Please design the plate that closes one end of a linear axis and takes the pull of its belt. Datum: the beam's end face, with z = 0 at its underside and y = 0 in the middle.

The beam takes M4 screws at (y, z) = (±13, 28.5). A belt clamp above it, 42 mm wide and reaching z = 65, takes M4 at (±16, 58.5). At the same places it carries the carriage's stop bolts, and a carriage driven against them pushes it outward with up to 524 N. Only this plate holds the clamp to the beam. One more M4 at (0, 41) runs through the plate to the belt's anchor and pulls inward with up to 890 N. Behind that screw the beam has an opening 26 mm wide, from z = 36.5 to its top at 49.5. Below that it is hollow too, 24 mm wide at first and 19 mm from z = 32 down to 22.

As the belt is tensioned, the anchor's tail comes up to 7 mm past the beam's end. It is 25 mm wide and lies at z = 46.2 to 50. Screw heads, 4 mm high, must not stand out. The beam's floor slots, at y = ±9 with a 6.2 mm mouth, should stay open. Inside, they are 10.4 mm wide and reach up to z = 6; their nuts go in near the beam's other end. 1,000 a year.

The belt's pull presses this plate against the beam, so under that pull the four outer screws only hold it in place. The load that stresses the plate most is the middle screw, which pulls where the beam is open behind.

The carriage's push on the stops does load the outer screws. It tips the plate about its bottom edge, and even with a slack belt the two lower screws hold it with 524 × 58.5 / 28.5 = 1,076 N, or 538 N each. An M4 of class 8.8 bears about 5 kN. The push also bends the plate at these screws, with 524 × (58.5 − 28.5) = 15.7 N m. There the 42 mm width, less two 7.5 mm counterbores, at 10 mm thickness sees about 35 MPa. A carriage that runs in at speed strikes harder; no speed is given, so that blow is still to be worked out.

Over the 26 mm opening, 890 N bends the plate with 890 × 26 / 4 = 5.8 N m. Below the tail's pocket, a 12.5 mm high strip, less the 7.5 mm counterbore, at 10 mm thickness sees about 69 MPa. 6061 carries that.

The thickness also makes room for the anchor's tail: a round-ended pocket 29.6 × 4.2 mm and 7.3 mm deep, which leaves 2.7 mm of wall. All five heads are sunk 4.5 mm.

The outline, 42 × 65 mm, follows the clamp's width and height. Two notches at the bottom edge, 7 mm wide and 5 mm high, keep only the mouths of the floor slots open. That misses the brief: inside, the slots are 10.4 mm wide, and the plate covers 1.7 mm at each side, so nuts cannot pass here and go in only near the beam's other end. To open the slots fully, the notches must become 11 mm wide and 6.5 mm high, with 2 mm corners.

With holes, counterbores and a pocket from two sides, it is milled from flat bar and then anodised.

CAD program (FreeCAD, mm):

```python
"""Tension plate."""

import FreeCAD as App
import Part
from FreeCAD import Vector

CLEAR = {3: 3.4, 4: 4.5, 5: 5.5}
CBORE = {3: 6, 4: 7.5}
BELT_BACK, BELT_LAND = 0.6, 0.2  # back and land, from the pitch line
FLOOR_SLOT_Y = 9
PORTS = [(-13, 28.5), (13, 28.5), (0, 42.5)]  # M4 screw ports; this beam has only the first two
BLOCK_W = 42
BLOCK_H = 65
STOP_Z = 58.5
CAR_TOP = 66
IDLER_D = 32
END_T, END_NOTCH_W, END_NOTCH_H, END_SINK, END_EDGE = 10, 7, 5, 4.5, 0.5
FIXED_BELT_TOP = CAR_TOP - IDLER_D / 2
ANCHOR_SCREW_Y = 16
ANCHOR_PLATE_T = 3
ANCHOR_PLATE_TOP = FIXED_BELT_TOP - BELT_BACK - BELT_LAND
LUG_SCREW_Z = 41
TAIL_ROOM = (29.6, 4.2, 7.3)
TAIL_Z = (FIXED_BELT_TOP + ANCHOR_PLATE_TOP - ANCHOR_PLATE_T) / 2
PX = Vector(1, 0, 0)
SIDES = (-1, 1)


def hole(d, depth, y, z):
    """A screw hole that goes in from the face at x = -END_T."""
    return Part.makeCylinder(d / 2, depth, Vector(-END_T, y, z), PX)


def recess(length, width, depth):
    """A pocket with round ends; its length lies along y and it goes down from x = 0."""
    r = width / 2
    s = length / 2 - r
    a, b = Vector(0, -s, -r), Vector(0, s, -r)
    c, d = Vector(0, s, r), Vector(0, -s, r)
    outline = Part.Wire([
        Part.LineSegment(a, b).toShape(),
        Part.Arc(b, Vector(0, s + r, 0), c).toShape(),
        Part.LineSegment(c, d).toShape(),
        Part.Arc(d, Vector(0, -s - r, 0), a).toShape(),
    ])
    return Part.Face(outline).extrude(PX * -depth)


ANCHOR_STOPS = [(s * ANCHOR_SCREW_Y, STOP_Z) for s in SIDES]
END_SCREWS = PORTS[:2] + ANCHOR_STOPS
TENSION_PLATE_SCREWS = END_SCREWS + [(0, LUG_SCREW_Z)]


def end_plate(screws):
    w, h, e = BLOCK_W / 2, BLOCK_H, END_EDGE
    points = [(-w + e, 0), (w - e, 0), (w, e), (w, h - e),
              (w - e, h), (-w + e, h), (-w, h - e), (-w, e), (-w + e, 0)]
    outline = Part.makePolygon([Vector(0, y, z) for y, z in points])
    part = Part.Face(outline).extrude(PX * -END_T)
    cuts = []
    for s in SIDES:  # keep the mouths of the floor slots open
        notch = recess(2 * END_NOTCH_H, END_NOTCH_W, END_T)
        notch.Placement = App.Placement(Vector(0, s * FLOOR_SLOT_Y, 0), App.Rotation(PX, 90))
        cuts.append(notch)
    for y, z in screws:
        cuts.append(hole(CLEAR[4], END_T, y, z))
        cuts.append(hole(CBORE[4], END_SINK, y, z))
    for tool in cuts:
        part = part.cut(tool)
    return part


plate, (length, height, depth) = end_plate(TENSION_PLATE_SCREWS), TAIL_ROOM
result = plate.cut(recess(length, height, depth).translated(Vector(0, 0, TAIL_Z)))
Part.show(result)
```
